On a short circuit of 160 to 320 A rms, a coil of 4.5 turns must pull this part down 4 mm onto a fixed core, and with it a plastic striker that trips the breaker. It slides in a closed tube whose bore tapers from 4.9 mm at the core's face to 4.66 mm at the closed end, 12.2 mm above that face. A return spring, 2.6 mm outside, stands on that face: it is 9.5 mm long and pushes with 1 N at rest, and must still have 5.5 mm of length when the plunger lands. The striker's 1.8 mm rod runs down through spring and core, and ends at the top in a 1.2 mm stud that is staked to a head 2.2 mm across and 0.6 mm high; 1.5 million plungers are needed a year.

The plunger is the moving part of the magnet's iron, so I make it of low-carbon C10C, cold extruded, pierced and zinc plated. At 4.5 mm diameter it runs free even at the tube's narrow end. Its 8 mm length and the 4 mm stroke use 12 of the 12.2 mm.

A well 2.8 mm wide and 5.5 mm deep takes the whole compressed spring. Without it the spring would hold the plunger off the core.

The face left round the well is a ring of π/4 x (4.5² - 2.8²) = 9.7 mm². By the ideal gap formula, 1 N across 4 mm takes 0.004 x √(2 x 1 / (1.257e-6 x 9.7e-6)) = 1,620 ampere-turns peak, or about 255 A rms in 4.5 turns. Leakage and the latch's friction will raise that, and there is room only up to 320 A.

Above the well, a 1.2 mm web with a 1.26 mm hole holds the striker's stud. The top is recessed 1.3 mm, so the staked head cannot strike the tube's end.

CAD program (FreeCAD, mm):

```python
"""Plunger."""

import FreeCAD as App
import Part
from FreeCAD import Vector

PLUNGER_D = 4.5
PLUNGER_L = 8
WELL_D = 2.8
WELL_DEPTH = 5.5
WEB_TOP = 6.7
STUD_D = 1.2
EYE_R = STUD_D / 2 + 0.03

body = Part.makeCylinder(PLUNGER_D / 2, PLUNGER_L)
well = Part.makeCylinder(WELL_D / 2, WELL_DEPTH)
recess = Part.makeCylinder(WELL_D / 2, PLUNGER_L - WEB_TOP, Vector(0, 0, WEB_TOP))
eye = Part.makeCylinder(EYE_R, PLUNGER_L)

result = body.cut(well).cut(recess).cut(eye)
Part.show(result)
```
